The last joint of a robot arm ends in a cap that covers the drive board and shows the arm's state by a ring of light. Measure outward along the joint's axis, from where it crosses the housing's end face. That face is tilted 10°, furthest out on the port side, and about 94 × 93 mm; the cap should carry on its outline. Three M2.5 × 8 screws run parallel to the axis on an 82 mm circle, the first toward the port. A 1 mm gasket lies between and should be pressed to 0.8 mm. The board's outer face is at 9.8 mm, and leads stand about 11 mm off it. Six LEDs sit on a 61.5 mm circle, the first 30° from the port. The light ring is 58.3 to 64.7 mm across and 1.5 mm thick; the light pipes are 1.95 mm in diameter and 11 mm long. IP54. Need: 500 a year, and 1,000 of the same shell without light for two other joints.

Together with the unlit shells, 1,500 a year go through one die, so the cap is die cast in A380 with a 2 mm wall. The light's groove and holes are cut afterwards, which lets the die serve both.

The end lies 23.7 mm out, which leaves 11.9 mm over the board for the leads. The outside narrows toward the end and so draws from the die; its edge is rounded by 7 mm. Screw bosses and head wells have 1.5° of draft.

Three pads 0.8 mm high stand on the slanted rim, round the screws. They meet the housing and set the gasket's squeeze. Their sides run along the axis, with 1.5° of draft; square to the slanted rim they would stand 10° off the draw, and undercut the die by 0.14 mm. The heads sit deep in their wells, on 4 mm of metal and pad.

A groove of 58 to 65 mm, 1 mm deep, holds the ring, which stands 0.5 mm proud. Six 2 mm holes in its floor take the pipes, which end about 2 mm above the board. Ring and pipes fit loosely, so they are glued in all round, which also closes the holes to dust and spray.

CAD program (build123d, mm):

```python
"""Lit cap, for the arm's last joint: a groove for the light ring, with a hole for a light pipe over each LED.
The joint's axis is z and the port lies toward +x. The brief's zero is at z = -40.3, and outward is -z."""

from math import ceil, radians, tan
from types import SimpleNamespace
from build123d import *

CLOSE = 0.01
BOND = 0.05  # adhesive gap round stators, rotors and cable tubes
DRAFT = 1.5
CLEARANCE = {2: 2.4, 2.5: 2.9, 3: 3.4, 4: 4.5, 5: 5.5}
HEAD = {2: 3.8, 2.5: 4.5, 3: 5.5, 4: 7, 5: 8.5}  # ISO 4762
SEAM_GAP = 0.4  # between a housing's mouth and the collar that turns in front of it
RING_T = 0.8  # seam band and trim ring
GASKET_GAP = 0.8
CAP_SEAT = 4  # cap under a screw's head
NOSE_STEP = 0.2
BRACKET_PILOT = 1.5
BRACKET_FLOOR = 7
SPACER = 4
READER_GAP = 0.3
GAP_PAD_T = 4.5  # of the soft pad between a board's bridge and the bracket


def connector(name, pins, pitch, wide, high, body, reach, wire, amps, hole=0, hand=1, crimped=False):
    """A keyed right-angle socket on a board, with its plug. Its pins lie on y, numbered toward hand; its body lies between two x; the wires leave the plug's back toward +x, at reach.
    crimped: its contacts are crimped to the leads, click into the plug one by one, and come out again with a release pin; the others are soldered."""
    return SimpleNamespace(name=name, pins=pins, pitch=pitch, wide=wide, high=high, body=body, reach=reach, wire=wire, amps=amps, hole=hole, hand=hand, crimped=crimped, bend=ceil(6 * wire) / 2)


XT30, MR30 = connector("XT30", 2, 5, 10.2, 5.2, (4.1, 13.1), 23, 2.1, 30, 1.9), connector("MR30", 3, 3.5, 12, 5.2, (4.1, 13.1), 23, 1.6, 30, 1.9, -1)


def joint_module(**sizes):
    """A joint's sizes, and the levels of its stack. Its axis is z, with the output at +z; the port's axis is +x. Screws are (thread, length); bearings and seals (bore, outside, width)."""
    j = SimpleNamespace(**sizes)
    j.collar = j.seam - j.mouth - SEAM_GAP
    j.collar_d = j.d - 2 * RING_T
    j.band = j.collar - j.trim
    j.recess = j.spigot + 0.5
    j.spigot_shank = j.spigot_d - j.seam_play
    j.floor = j.seam - j.recess
    j.gear_bore = j.gear_d + CLOSE
    j.gear_face = j.floor - j.flange_t
    j.spline_back = j.gear_face - j.spline_w
    j.bearing_back = j.spline_back - j.output_bearing_w
    j.hat_back = j.bearing_back - j.hat_t
    j.plate_back = j.hat_back - j.end_plate_t
    j.seat = j.plate_back - j.carrier_t
    j.seat_back = j.seat - j.seat_t
    j.motor_front = j.plate_back - j.pilot
    j.stack_front = j.motor_front - 1 - j.winding
    j.stack_back = j.stack_front - j.stack
    j.rotor_front, j.rotor_back = j.stack_front + 2, j.stack_back - 2
    j.motor_floor = j.stack_back - j.winding - 3
    j.carrier_back = j.motor_floor - j.carrier_floor
    j.brake_back = j.carrier_back - j.brake_l
    j.bracket_face = j.carrier_back + BRACKET_PILOT
    j.bracket_pcd = (j.bracket_bore + j.carrier_d) / 2
    j.ring_w = j.encoder_t + j.encoder_hub
    j.ring_seat = j.brake_back - 0.5
    j.tail = j.ring_seat - j.ring_w
    j.tube_shoulder = j.tail - 1
    j.bracket_floor = j.tube_shoulder - j.ring_w - 0.5
    j.bracket_back = j.bracket_floor - BRACKET_FLOOR
    j.board = j.bracket_back - SPACER
    j.nose = j.gear_face - j.nose_back
    j.nose_d, j.hub_back = j.front_bearing[0] - NOSE_STEP, j.nose - j.wave_web - 1.5
    j.stator_seat = j.stator_d + BOND
    j.tube_tail = j.tail_bearing[0]
    j.tube_end = j.bracket_floor - j.tail_bearing[2]
    j.reader_split = j.tail - 0.5
    j.reader_front = j.reader_split + j.encoder_t + 1
    j.reader_r = j.encoder_d / 2 + READER_GAP + j.reader[0] / 2
    j.wave_thread = j.wave_screw[1] - j.wave_web + 1
    j.cap_thread = j.cap_screw[1] - CAP_SEAT + 0.7
    j.phase_hole = j.motor.wire + 0.9
    j.dowel_pcd = (j.spigot_d + j.spigot_bore) / 2
    j.seam_head_d = j.collar_d - 2 * j.seam_screw[0] - 0.8
    return j


SMALL = joint_module(
    name="Small",
    d=91, mouth=56, seam=65, port=50, back=64, trim=2.5,
    barrel=[(91, 56), (91.8, 42), (94, 20), (95.2, -2), (94, -28), (92.2, -48), (90.6, -64)],
    cap_seam=40.3, cap_slant=10, cap_edge=7, cap_pcd=82, cap_screw=(2.5, 8),
    wall=3.5, cap_wall=2, rim_d=73, rim_t=8, seat_d=67.5, seat_t=9, port_t=5, port_saddle=36,  # casting
    spigot_d=74, spigot_bore=61, spigot=10.5, seam_play=0.06, seam_screws=12, seam_screw=(3, 10), seam_screw_at=5.3, seam_ring=(74, 1), dowel=(2.5, 6),  # seam
    flange_t=5, skirt=2.5, wiper=(1.2, 2),  # output flange
    gear=17, ratio=101, gear_d=80, gear_pcd=74, gear_screws=8, gear_screw=(3, 35), hat_t=3,  # size 17 hat gear of 100:1
    spline_d=60, spline_w=6.5, spline_pilot=(48, 2), output_pcd=54, output_screws=8, output_screw=(3, 16),
    output_bearing=(46, 62.5), output_bearing_w=17, roller=4, output_seal=(60, 68, 4),
    nose_back=5.5, wave_web=2.5, wave_pcd=21, wave_screw=(2, 6),
    end_plate_t=3, pilot=1, carrier_t=4, carrier_d=66, carrier_floor=6,
    stator_d=60, stator_bore=43, stack=10, winding=4.5, stator_rim=1.8, rotor_bore=33, slots=18, poles=20,
    front_bearing=(25, 32, 4), rear_bearing=(20, 27, 4), shim=(24, 0.5),  # 6705-2RS, 6704-2RS
    shaft_seal=(25, 32, 4), tube_seal=(13, 17, 3), shaft_bore=14, sleeve_bore=24, brake_seat=19, tail_d=17,
    tube_bore=10, tube_head=15, tail_bearing=(12, 18, 4),  # 6701
    brake_d=45, brake_l=12, brake_pcd=39, brake_screw=(2, 16), brake_pilot=30,
    encoder_d=27, encoder_t=3, encoder_hub=3.5, ring_screw=(2, 3), reader=(6.5, 15), reader_holes=10, reader_screw=16,
    bracket_bore=55, bracket_flat=22, scallop=12, bracket_screw=(2.5, 10), board_d=71, board_hole=13, notch=(23, 8),
    gap_pad=(12, 24, GAP_PAD_T), gap_pad_at=16,
    power=XT30, motor=MR30, bend=6.5, lane=2.3, wire_way=33,
    port_socket=(-4, 15), bus_across=6, motor_slant=-28, tube_plugs={"power": (5.4, 11.5), "bus": (17.7, 12.5)},
    loop=[(-10.5, -15), (5, -26), (16, -10)], loop_ends={"power": (7.5, 0, 7), "bus": (11.5, 5, 9.8)}, slack_l=45,
    rated=31, peak=70, speed=180, motor_torque=0.5, motor_rpm=3100, brake_torque=0.6,
)
LIGHT_RING = (58, 65)
LIGHT_DEPTH = 1
LIGHT_HOLE = 2
LIGHTS = 6
UP, DOWN = (Align.CENTER, Align.CENTER, Align.MIN), (Align.CENTER, Align.CENTER, Align.MAX)
FLIP = Rot(180, 0, 0)


def half_section(corners):
    """The sketch of a turned piece, from its corners (diameter, z) or (diameter, z, chamfer)."""
    with BuildSketch(Plane.XZ) as section:
        with BuildLine():
            Polyline([(d / 2, z) for d, z, *_ in corners], close=True)
        make_face()
        for d, z, *size in corners:
            if any(size):
                chamfer(section.vertices().sort_by_distance((d / 2, z))[0], size[0])
    return section.sketch


def ring_section(bore, outside, z0, z1):
    return half_section([(bore, z0), (outside, z0), (outside, z1), (bore, z1)])


def circle_of(pcd, count, z=0, start=0):
    """Places on a bolt circle."""
    return [Rot(0, 0, start + k * 360 / count) * Pos(pcd / 2, 0, z) for k in range(count)]


def bore(d, depth):
    Cylinder(d / 2, depth, align=DOWN, mode=Mode.SUBTRACT)


def turned_over(places):
    return [place * FLIP for place in places]


def cap_plane(j, offset=0):
    """The slanted face between housing and cap; its z points into the housing."""
    return Plane(Location((0, 0, -j.cap_seam), (0, j.cap_slant, 0))).offset(offset)


def cap_places(j, offset=0):
    """The cap's screws, where their axes meet the housing's face, offset along the joint's axis."""
    spots = [place.position for place in circle_of(j.cap_pcd, 3)]
    return [Pos(p.X, p.Y, offset - j.cap_seam - p.X * tan(radians(j.cap_slant))) * FLIP for p in spots]


def barrel_section(j, inset=0, edge=0):
    """The swelling outline of housing and cap, or the room inside it."""
    line = [(d / 2 - inset, z) for d, z in j.barrel]
    with BuildSketch(Plane.XZ) as section:
        with BuildLine():
            Spline(line)
            Polyline(line[-1], (0, -j.back), (0, j.mouth), line[0])
        make_face()
        if edge:
            with Locations((0, inset - j.back)):
                Rectangle(2 * j.d, j.d, align=(Align.CENTER, Align.MAX), mode=Mode.SUBTRACT)
            fillet(section.vertices().sort_by_distance((j.d / 2, -j.back))[0], edge - inset)
    return section.sketch


def cap_room(j):
    """The inside of the cap, round its three screw bosses."""
    boss = HEAD[j.cap_screw[0]] + 0.5 + 2 * j.cap_wall
    with BuildPart() as room:
        revolve(barrel_section(j, j.cap_wall, j.cap_edge), Axis.Z)
        with BuildSketch(Plane.XY.offset(-j.back)):
            with PolarLocations(j.cap_pcd / 2 + boss / 2, 3):
                SlotCenterToCenter(boss, boss + 1)
        extrude(amount=j.back / 2, taper=DRAFT, mode=Mode.SUBTRACT)
    return room.part


def cap_wells(j):
    """The cored wells of the screw heads."""
    r = HEAD[j.cap_screw[0]] / 2 + 0.25
    with BuildPart() as wells:
        with Locations(cap_places(j, -CAP_SEAT)):
            Cone(r, r + j.back / 2 * tan(radians(DRAFT)), j.back / 2, align=UP)
    return wells.part


def drafted_pads(j):
    """The pads round the screws. Their sides draw along the axis, and they end on the housing's slanted face."""
    r, high = HEAD[j.cap_screw[0]] / 2, 4 * GASKET_GAP  # long enough to root in the rim and to be cut off at the slant
    with BuildPart() as pads:
        with Locations(cap_places(j, -high / 2)):
            Cone(r - high * tan(radians(DRAFT)), r, high, align=DOWN)
        with BuildSketch(cap_plane(j)):
            Circle(j.d)
        extrude(amount=high, mode=Mode.SUBTRACT)
    return pads.part


def make_cap(j):
    with BuildPart() as cap:
        revolve(barrel_section(j, 0, j.cap_edge), Axis.Z)
        split(bisect_by=cap_plane(j, -GASKET_GAP), keep=Keep.BOTTOM)
        add(cap_room(j), mode=Mode.SUBTRACT)
        add(drafted_pads(j))
        add(cap_wells(j), mode=Mode.SUBTRACT)
        with Locations(cap_places(j, -CAP_SEAT)):
            bore(CLEARANCE[j.cap_screw[0]], CAP_SEAT + 1)
    return cap.part


def light_places(z):
    return turned_over(circle_of(sum(LIGHT_RING) / 2, LIGHTS, z, 30))


with BuildPart() as cap:
    add(make_cap(SMALL))
    revolve(ring_section(*LIGHT_RING, -SMALL.back - 1, LIGHT_DEPTH - SMALL.back), Axis.Z, mode=Mode.SUBTRACT)
    with Locations(light_places(-SMALL.back)):
        bore(LIGHT_HOLE, SMALL.cap_wall + 1)

result = cap.part
```
